- Joins a robot car's wheel to its gearmotor and lets the wheel come off without disturbing the motor.
- Datum: gearbox face, measured outward along the shaft.
- Shaft: 4 mm, ends at 12.5; its last 8 mm has a flat, 3.5 mm across.
- Keep clear of a boss up to 2.5 and of two screw heads up to 4.0, which start 5.75 mm from the axis.
- Wheel: hexagon socket, 12.2 mm across flats, from 13.3 to its floor at 18.8. An M4 screw clamps the wheel and reaches 4.4 mm past that floor toward the motor.
- Torque 0.09 N m lasting, 0.35 at stall. Wheel load 7 N, with 5 N sideways at a 34 mm radius.
- 8,000 a year, for dry rooms.

A hexagon socket suggests hexagon bar: I saw 12 mm brass C360 to length and turn only the ends. Brass cuts and taps cleanly, and 0.35 N m is just 58 N at a 6 mm radius.

The hub is 14 mm long. Seated on the socket's floor it starts at 4.8, so it clears the screw heads by 0.8 mm and covers 7.7 mm of shaft. The 4 mm bore stops at 7.9 mm, and the rest is threaded M4 for the wheel screw.

The inner 7.5 mm is turned to an 11 mm collar. There an M3 set screw bears on the flat, 4 mm from the end. The flat lies 1.5 mm from the axis, so a 4 mm long screw ends flush with the collar. The hexagon's corners are turned down to 11.6 mm at the outer end, which helps the wheel on.

The part in CadQuery (millimetres):

```python
"""Hub. z = 0 is the end toward the motor; the set screw stands along +x."""

import math
import cadquery as cq

M3 = 3
M4 = 4
SHAFT_D = 4
HUB_AF = 12
HUB_L = 14
HUB_COLLAR_D = 11
HUB_COLLAR_L = 7.5
HUB_SCREW_Z = 4
HUB_CHAMFER = 0.5
HUB_MOUTH = 0.3
HUB_END_D = 11.6  # the hexagon's corners are turned off to this

corner = HUB_AF / math.sqrt(3)
lead = corner - HUB_END_D / 2

turned = (
    cq.Workplane("XZ")
    .polyline([
        (SHAFT_D / 2 + HUB_MOUTH, 0),
        (HUB_COLLAR_D / 2 - HUB_CHAMFER, 0),
        (HUB_COLLAR_D / 2, HUB_CHAMFER),
        (HUB_COLLAR_D / 2, HUB_COLLAR_L),
        (corner + 1, HUB_COLLAR_L),
        (corner + 1, HUB_L - lead - 1),
        (HUB_END_D / 2, HUB_L),
        (M4 / 2, HUB_L),
        (SHAFT_D / 2, HUB_MOUTH),
    ])
    .close()
    .revolve(360, (0, 0, 0), (0, 1, 0))
)
screw_hole = cq.Workplane("YZ").center(0, HUB_SCREW_Z).circle(M3 / 2).extrude(HUB_AF)

hub = (
    cq.Workplane("XY")
    .polygon(6, 2 * corner)
    .extrude(HUB_L)
    .intersect(turned)
    .cut(screw_hole)
)

result = hub
```
